- Job: seal a belt cover on each side of a robot's forearm against dust and splashes. Both sides have the same outline.
- Datum: the wrist's bend axis; y back, z up, in mm.
- The rim runs round these circles (y, z, radius): (0, 0, 50), (328, 17, 14), (328, 70, 14) and (235, -462, 554). Between the first two it hollows inward round (260, -492, 496).
- The cover's wall is 4 thick.
- M4 screws at (58, -21), (322, 17), (322, 69), (160, 73) and (58, 50). Each goes through a Ø14 boss, tied to the wall by a web at -70°, -45°, 45°, 95° and 105° from +y.
- Gap when fitted: 0.8.
- Two for each robot, 200 a year.

The screws stand inside the rim, so the gasket needs more than a plain band. I make the band 4.5 mm wide, slightly more than the cover's 4 mm wall. At each screw I add a lug that follows the cover's web out to the band. The lugs are 12 mm wide at the screw and 13 mm where they meet the band, so they stay under the 14 mm bosses. With 4.5 mm holes, 3.75 mm of rubber is left round each screw.

The lugs keep the cover level. Without them each boss would stand over an open gap, and its screw would bend the cover down.

The material is 1 mm NBR sheet, squeezed by a fifth in the 0.8 mm gap. It is laser-cut, as 200 a year do not call for a die. Being flat and without a top side, one shape serves both sides of the forearm.

The part in CadQuery (millimetres):

```python
"""Side gasket, drawn flat about the wrist's bend axis: x here is the brief's y (back), y is its z (up), and the thickness runs along z."""

import math
import cadquery as cq

GASKET_T = 1
CLEAR = {3: 3.4, 4: 4.5, 5: 5.5, 6: 6.6, 8: 9, 10: 11, 12: 13.5, 16: 18}
SIDE = [(0, 0, 50), (260, -492, -496), (328, 17, 14), (328, 70, 14), (235, -462, 554)]  # circles that the side cover's rim runs round
SIDE_WALL = 4
SIDE_SCREWS = [(58, -21), (322, 17), (322, 69), (160, 73), (58, 50)]
SIDE_WEBS = (-70, -45, 45, 95, 105)  # the way from each to the wall


def band(circles, inset=0):
    """A closed outline that runs counter-clockwise round circles (u, v, radius); a negative radius is a hollow."""
    circles = [(u, v, r - inset) for u, v, r in circles]
    normals = [
        math.atan2(b - v, a - u) - math.acos((r - s) / math.hypot(a - u, b - v))
        for (u, v, r), (a, b, s) in zip(circles, circles[1:] + circles[:1])
    ]
    outline = cq.Workplane("XY")
    for k, (u, v, r) in enumerate(circles):
        sweep = (normals[k] - normals[k - 1]) % math.tau - (math.tau if r < 0 else 0)
        start, middle, end = [
            (u + r * math.cos(t), v + r * math.sin(t))
            for t in (normals[k - 1], normals[k - 1] + sweep / 2, normals[k])
        ]
        outline = outline.lineTo(*start) if k else outline.moveTo(*start)
        outline = outline.threePointArc(middle, end)
    return outline.close()


def gasket(outside, inside, lugs, screws, m):
    """A rim with lugs (outlines) round its screws."""
    blank = outside.extrude(GASKET_T)
    part = blank.cut(inside.extrude(GASKET_T))
    for lug in lugs:
        part = part.union(lug.extrude(GASKET_T))
    holes = cq.Workplane("XY").pushPoints(screws).circle(CLEAR[m] / 2).extrude(GASKET_T)
    return part.intersect(blank).cut(holes)


lugs = [
    band([(x, y, 6), (x + 14 * math.cos(math.radians(turn)), y + 14 * math.sin(math.radians(turn)), 6.5)])
    for (x, y), turn in zip(SIDE_SCREWS, SIDE_WEBS)
]

result = gasket(band(SIDE), band(SIDE, inset=SIDE_WALL + 0.5), lugs, SIDE_SCREWS, 4)
```
